- Job: rigid bow of a 200 to 225 mm outside micrometer; 3,000 a year.
- Datum: measuring axis; x = 0 at the moving face at zero, positive toward the fixed face at x = 200.
- Guide sleeve: 12.03 mm diameter, pressed in from behind; it reaches from x = -47.7 to -31.5. Its flange, 13.6 × 1.5 mm, seats at -47.7.
- Anvil: 5.02 mm shank, 19 mm long; shoulder at x = 204. Its 6.5 mm head enters through the sleeve's seat.
- Lock: 5 mm screw, square to the bow's plane, at x = -40.5. A 9 mm washer seats 7.1 mm above the axis. The 12.5 mm lever arm swings from 124° (open, to be stopped) to 44°, measured from +x toward the bow.
- Nameplate: 37 × 16 mm, flat seat at the back of the bow.
- Round work of 225 mm must fit, centred at x = 87.5.
- Load: 10 N between the faces may open them 7 µm. Oily workshop.

Stiffness decides this part, so it is a crescent: about 11 mm deep at the axis and 57.5 mm at the back, where bending is greatest. Rims about 4 mm wide stand on a 4.5 mm web.

Ductile iron is stiff enough and grows with temperature nearly as steel work does. Sand casting suits the curved, ribbed shape at 3,000 a year. It asks for 2° draft from the middle plane and rounded edges. The 40 and 33 mm holes are cast, the 24 and 16 mm ones drilled.

The head boss is 17.5 mm across, with a 12 mm bore and a recess, 14.2 mm wide and 1.3 mm deep, that takes most of the flange's 1.5 mm. The anvil's 5 mm hole runs right through its 10 mm boss, so one set-up behind the head can ream both in line. A 9.3 mm spot face seats the lock's washer, and one wall of the milled slot beside it stops the open lever. Paint keeps rust off; the bores are masked.

The model, in CadQuery:

```python
"""Frame."""

from math import radians, tan
import cadquery as cq

GAP = 200
BOW_X = 87.5
INNER_R, INNER_Y, OUTER_R, OUTER_Y = 121.5, 9, 140.5, 47.5
TIP_HALF, BACK_HALF, BACK_Y = 4.5, 7.5, 125  # half the thickness at the bosses, and where the bow is thickest
WEB_T, RIM_W, RAMP_Y, RAMP_END_Y = 4.5, 4, 68, 28
DRAFT, POCKET_DRAFT, RIM_R, BLEND_R = 2, 8, 1, 2
CAST_HOLES = [(44, 151.5, 40), (83.5, 129.5, 33)]  # from the bow's middle, y, diameter
DRILLED_HOLES = [(108, 102, 24), (121, 77.5, 16)]
BOSS_D, BOSS_AT, BOSS_L = 17.5, 32, 17
BOSS_END = BOSS_AT + BOSS_L
ANVIL_OUT, ANVIL_BOSS_D, ANVIL_BOSS_L, ANVIL_BOSS_DOME = 4, 10, 19.5, 0.3
ANVIL_SEAT_D = 5
BARREL_D = 12
FLANGE_SUNK = 1.3
FLANGE_RECESS = 14.2
LOCK_AT, SPOT_D, SPOT_FLOOR = BOSS_AT + BOSS_L / 2, 9.3, 7.1
LOCK_CLEAR_D = 5.5
LOCK_SWING = 50
LOCK_SPARE = 30
HUB_H = 3.1
LEVER_ANGLE = 124
ARM_L = 12.5
ARM_STRAIGHT, ARM_CURVED = (2.3, 0.6), (-1.4, -1.9, -1.1)  # y of its two edges, from hub to tip


def turned(plane, *outline):
    """A solid about the plane's y axis from its half section: (diameter, height) corners."""
    section = cq.Workplane(plane).polyline([(d / 2, h) for d, h in outline]).close()
    return section.revolve(360, (0, 0, 0), (0, 1, 0))


def bow_disc(r, y, half, lean):
    """A disc about the bow's middle, r at the parting plane and changing by lean degrees toward both faces."""
    d = 2 * (r + half * tan(radians(lean)))
    plane = cq.Plane(origin=(BOW_X, y, 0), xDir=(0, -1, 0), normal=(-1, 0, 0))
    return turned(plane, (0, -half), (d, -half), (2 * r, 0), (d, half), (0, half))


def boss_plane(x):
    """The half section's plane for what is turned about the X axis, heights counted from x."""
    return cq.Plane(origin=(x, 0, 0), xDir=(0, -1, 0), normal=(0, 0, 1))


def bow_half(y):
    return BACK_HALF - (BACK_HALF - TIP_HALF) * (1 - y / BACK_Y) ** 2


def make_pocket():
    """What is sunk between the rims on one face: its floor rises to the arms at both ends."""
    top, floor, far = 2 * BACK_HALF, WEB_T / 2, OUTER_Y + OUTER_R
    rise = (bow_half(RAMP_END_Y) - floor) * (RAMP_Y / (RAMP_Y - RAMP_END_Y)) ** 2
    spread = BACK_HALF * tan(radians(POCKET_DRAFT))
    return (
        cq.Workplane("YZ", origin=(BOW_X - OUTER_R, 0, 0))
        .moveTo(0, floor + rise)
        .lineTo(0, top)
        .lineTo(far, top)
        .lineTo(far, floor)
        .lineTo(RAMP_Y, floor)
        .tangentArcPoint((0, floor + rise), relative=False)
        .close()
        .extrude(2 * OUTER_R)
        .intersect(bow_disc(OUTER_R - RIM_W - spread, OUTER_Y, top + 1, POCKET_DRAFT))
        .cut(bow_disc(INNER_R + RIM_W + spread, INNER_Y, top + 1, -POCKET_DRAFT))
        .edges()
        .filter(lambda e: e.Center().y > 1 and e.BoundingBox().zmax < top - 1 and e.geomType() != "LINE")
        .fillet(BLEND_R)
    )


def make_casting():
    """The frame with its cast features only."""
    far, pocket = OUTER_Y + OUTER_R, make_pocket()
    casting = (
        cq.Workplane("YZ", origin=(BOW_X - OUTER_R - 1, 0, 0))
        .moveTo(0, bow_half(0))
        .threePointArc((BACK_Y, bow_half(BACK_Y)), (far + 1, bow_half(far + 1)))
        .lineTo(far + 1, -bow_half(far + 1))
        .threePointArc((BACK_Y, -bow_half(BACK_Y)), (0, -bow_half(0)))
        .close()
        .extrude(2 * (OUTER_R + 1))
        .intersect(bow_disc(OUTER_R, OUTER_Y, 2 * BACK_HALF, -DRAFT))
        .cut(bow_disc(INNER_R, INNER_Y, 2 * BACK_HALF, DRAFT))
        .edges()
        .filter(lambda e: e.Center().y > 1 and abs(e.Center().z) > TIP_HALF)
        .fillet(RIM_R)
    )

    # The pockets' mouths, rounded along the middle of the rims
    near_rim, far_rim = INNER_Y + INNER_R + RIM_W / 2, far - RIM_W / 2
    casting = (
        casting.cut(pocket)
        .cut(pocket.mirror("XY"))
        .edges()
        .filter(lambda e: e.Center().y > RAMP_Y and abs(e.Center().z) > TIP_HALF)
        .filter(lambda e: near_rim < e.BoundingBox().ymax < far_rim)
        .fillet(RIM_R)
    )

    for x, y, d in CAST_HOLES:
        mouth = d + 2 * WEB_T * tan(radians(DRAFT))
        for hole_x in (BOW_X - x, BOW_X + x):
            plane = cq.Plane.named("XZ", (hole_x, y, 0))
            casting = casting.cut(turned(plane, (0, -WEB_T), (mouth, -WEB_T), (d, 0), (mouth, WEB_T), (0, WEB_T)))

    for x, d, length, dome in ((-BOSS_END, BOSS_D, BOSS_L, 0), (GAP + ANVIL_OUT, ANVIL_BOSS_D, ANVIL_BOSS_L, ANVIL_BOSS_DOME)):
        boss = turned(boss_plane(x), (0, 0), (d, 0), (d, length - dome), (0, length))
        casting = (
            casting.union(boss.edges("%CIRCLE").fillet(RIM_R))
            .edges()
            .filter(lambda e: x < e.Center().x < x + length and 1 < e.Center().y < d)  # where the arm meets the boss
            .fillet(BLEND_R)
        )
    return casting


def lever_slot():
    # The corners of the milled room that the lever's arm sweeps; one wall stops the open lever
    shut, opened = [
        cq.Location((-LOCK_AT, 0, 0), (0, 0, 1), LEVER_ANGLE - swing) for swing in (LOCK_SWING + LOCK_SPARE, 0)
    ]
    corners = [shut * cq.Location((x, min(ARM_CURVED), 0)) for x in (0, ARM_L)]
    corners += [opened * cq.Location((x, y, 0)) for x, y in zip((ARM_L, 0), ARM_STRAIGHT[::-1])]
    return [corner.toTuple()[0][:2] for corner in corners]


frame = make_casting()
for x, y, d in DRILLED_HOLES:
    frame = frame.cut(
        cq.Workplane("XY", origin=(0, 0, -BACK_HALF))
        .pushPoints([(BOW_X - x, y), (BOW_X + x, y)])
        .circle(d / 2)
        .extrude(2 * BACK_HALF)
    )
frame = frame.cut(
    turned(
        boss_plane(-BOSS_END),
        (0, 0),
        (FLANGE_RECESS, 0),
        (FLANGE_RECESS, FLANGE_SUNK),
        (BARREL_D, FLANGE_SUNK),
        (BARREL_D, BOSS_L),
        (0, BOSS_L),
    )
)
frame = frame.cut(cq.Workplane("YZ", origin=(GAP, 0, 0)).circle(ANVIL_SEAT_D / 2).extrude(2 * ANVIL_BOSS_L))
frame = (
    frame.copyWorkplane(cq.Workplane("XY", origin=(0, 0, BOSS_D / 2)))
    .pushPoints([(-LOCK_AT, 0)])
    .cboreHole(LOCK_CLEAR_D, SPOT_D, BOSS_D / 2 - SPOT_FLOOR, BOSS_D / 2)
)
frame = frame.cut(cq.Workplane("XY", origin=(0, 0, SPOT_FLOOR)).polyline(lever_slot()).close().extrude(HUB_H))

result = frame
```
